- Closes the rear of a hydraulic cylinder that balances a robot's arm, and ties it to its pivot.
- Datum: the pivot's axis; distances run forward along the cylinder.
- Pivot eye: flat face at 74 mm with a thread M42 x 2, 29 deep. A lock ring 12.7 thick must fit in front of it.
- Barrel: male thread M85 x 2 from 164 to 192, then a shoulder 95.25 mm across. Bore 70.
- The barrel's bore must stay open at this end until it is honed.
- The piston's screw head comes back as far as 146.
- The space behind the piston holds air, which must move in and out through a filter with a taper thread R1/4, set in sealant.
- Pull: 54 to 65 kN, rising and falling each cycle, with some bending from the pivot's friction.
- Dusty halls, 0 to 55 °C.
- 400 a year.

A welded bottom would close the bore before honing, so this is a cup that screws onto the barrel. It is turned from S355 bar, 95.25 mm outside like the barrel's shoulder.

The pull runs through two narrow places. The stud's neck is 39 mm across: 65 kN on 1195 mm² is 54 MPa. The wall round the thread relief has 1384 mm², or 47 MPa. Both are low, but the load comes back every cycle, and friction in the pivot bends the neck as well. So the neck has 4 mm radii at both ends in place of a sharp thread run-out.

The body starts at 91 mm, which leaves 17 mm before the eye for the 12.7 lock ring. The stud then reaches 28 mm into the eye, 1 mm short of the thread's end.

Only air is inside, so the 24 mm floor needn't hold oil pressure. It spreads the pull from the wall into the stud. Its inner face is at 115, 31 mm behind the screw head's last position. The G1/4 hole enters from the side, just above the floor. The filter's taper thread seals in it, so the round outside needs no flat face.

CAD program (build123d, mm):

```python
"""Cylinder bottom. A cup that is screwed onto the barrel, so that the bore is open at both ends for honing

Z runs forward along the cylinder. Z = 0 is the body's rear face, 91 mm in front of the pivot's axis.
"""

import math
from collections import namedtuple
from build123d import *

NOTCH_ANGLE, NOTCH_DEEP, NOTCH_LONG = 120, 1.5, 16  # sizes of a Notch, which this part doesn't have
STOCK = 3  # sets how high a Seat or Land is cleared; this part has neither
LEAD_IN = 1  # chamfer at pilots
MILL_D = 19.05  # rounds the corners of a Land; not used here
G_QUARTER = (13.157, 1.337)  # pipe thread G1/4
REAR_EYE = (156, 60, 74)
BARREL_D = 95.25
BORE_D = 70
BARREL_X = (164, 480)
BOTTOM_X = 91
BOTTOM_FLOOR = 24
BARREL_THREAD = (85, 2, 28)
THREAD_RELIEF = 4


def facing(at, normal, x=None):
    """A place whose Z points along normal."""
    return Plane(at, x_dir=x, z_dir=normal).location


HERE = Location()
SIDE = Plane.XZ.location


def corners(points):
    """For each corner (x, y, radius): where its rounding starts, its middle and its end; a sharp corner is one point."""
    out = []
    for before, here, after in zip([points[-1], *points], points, [*points[1:], points[0]]):
        p = Vector(*here[:2])
        if len(here) == 2:
            out.append([p])
            continue
        a, b = (Vector(*before[:2]) - p).normalized(), (Vector(*after[:2]) - p).normalized()
        half = math.acos(a.dot(b)) / 2
        leg = here[2] / math.tan(half)
        out.append([p + a * leg, p + (a + b).normalized() * (here[2] / math.sin(half) - here[2]), p + b * leg])
    return out


def profile(points):
    """A face inside the corners (x, y) or (x, y, radius)."""
    spots = corners(points)
    arcs = [Edge.make_three_point_arc(*s) for s in spots if len(s) == 3]
    lines = [Edge.make_line(a[-1], b[0]) for a, b in zip(spots, [*spots[1:], spots[0]]) if (a[-1] - b[0]).length > 1e-6]
    return Face(Wire(arcs + lines))


def oblong(w, h, r=0, centre=(0, 0)):
    return [(centre[0] + i * w / 2, centre[1] + j * h / 2, r)[:3 if r else 2] for i, j in ((1, -1), (1, 1), (-1, 1), (-1, -1))]


def turned(points, at=HERE):
    """A revolve of the corners (r, z) about Z."""
    return Solid.revolve(profile(points).moved(SIDE), 360, Axis.Z).moved(at)


def slab(points, z0, z1, at=HERE):
    """An extrusion of the corners (x, y) from z0 to z1."""
    return Solid.extrude(profile(points).moved(Pos(0, 0, z0)), (0, 0, z1 - z0)).moved(at)


def disc(d, z0, z1, at=HERE):
    return Solid.make_cylinder(d / 2, abs(z1 - z0), Plane.XY.offset(min(z0, z1))).moved(at)


Drilling = namedtuple("Drilling", "at d depth tap tap_depth pitch flat chamfer", defaults=(0, 0, 0, False, 0))
Seat = namedtuple("Seat", "at d inner high pilot", defaults=(0, STOCK + 1, False))
Land = namedtuple("Land", "at w h high", defaults=(STOCK + 1,))  # an oblong seat
Notch = namedtuple("Notch", "at long", defaults=(NOTCH_LONG,))  # a V along X


def cutter(feature):
    """What a drilling, a seat, a land or a notch takes away."""
    if isinstance(feature, Notch):
        r, half = (NOTCH_DEEP + 1) * math.tan(math.radians(NOTCH_ANGLE / 2)), feature.long / 2
        ends = [turned([(0, -NOTCH_DEEP), (r, 1), (0, 1)], feature.at * Pos(x, 0) * Rot(0, 0, 90)) for x in (-half, half)]
        return slab([(0, -NOTCH_DEEP), (r, 1), (-r, 1)], -half, half, feature.at * ALONG_X) + ends
    if isinstance(feature, Land):
        return slab(oblong(feature.w, feature.h, MILL_D / 2), 0, feature.high, feature.at)
    r = feature.d / 2
    if isinstance(feature, Seat):
        top = [(r, feature.high - LEAD_IN), (r + LEAD_IN + 0.5, feature.high + 0.5)] if feature.pilot else [(r, feature.high)]
        return turned([(feature.inner / 2, 0), (r, 0), *top, (feature.inner / 2, top[-1][1])], feature.at)
    wide, c = feature.tap / 2 or r, feature.chamfer
    mouth = [(wide + c + 1, 1), (wide, -c)] if c else [(wide, 1)]
    mouth += [(wide, -feature.tap_depth), (r, -feature.tap_depth)] * bool(feature.tap)
    return turned([(0, 1), *mouth, (r, -feature.depth), (0, -feature.depth - (0 if feature.flat else 0.6 * r))], feature.at)


def machine(*groups):
    """Cuts lists of seats and drillings from the part that is being built."""
    for group in groups:
        add([cutter(feature) for feature in group], mode=Mode.SUBTRACT, clean=False)


ALONG_X = Plane.YZ.location


def revolved(outside, inside=None):
    """A turned piece from its outer and inner profile (r, z), each with z rising."""
    return turned(outside + (inside[::-1] if inside else [(0, outside[-1][1]), (0, outside[0][1])]))


STUD, STUD_PITCH, STUD_IN, NECK_FILLET = 42, 2, 28, 4  # ISO 4395 thread on the cylinder's bottom, how far it goes into the eye, and the radius of its relief
BOTTOM_LONG, STUD_LONG, NECK = BARREL_X[0] + BARREL_THREAD[2] - BOTTOM_X, BOTTOM_X - REAR_EYE[2] + STUD_IN, STUD - 1.5 * STUD_PITCH
BOTTOM = [(NECK / 2, -STUD_LONG), (STUD / 2, 1 - STUD_LONG), (STUD / 2, -2 * NECK_FILLET), (NECK / 2, -NECK_FILLET - 1.4, NECK_FILLET), (NECK / 2, 0, NECK_FILLET),
          (BARREL_D / 2 - 2, 0), (BARREL_D / 2, 2), (BARREL_D / 2, BOTTOM_LONG)]
BOTTOM_RELIEF = (BARREL_THREAD[0] + 0.5, BOTTOM_LONG - BARREL_THREAD[2] - THREAD_RELIEF, BOTTOM_LONG - BARREL_THREAD[2])
BREATHER_TAP = Drilling(facing((-BARREL_D / 2, 0, BOTTOM_FLOOR + 10), (-1, 0, 0)), 11.8, 19, G_QUARTER[0], 16, G_QUARTER[1])  # the room behind the piston breathes through a filter

with BuildPart() as bottom:
    add(revolved(BOTTOM))
    add([disc(BORE_D, BOTTOM_FLOOR, BOTTOM_LONG), disc(*BOTTOM_RELIEF), disc(BARREL_THREAD[0], BOTTOM_RELIEF[2], BOTTOM_LONG)], mode=Mode.SUBTRACT)
    machine([BREATHER_TAP])

result = bottom.part
```
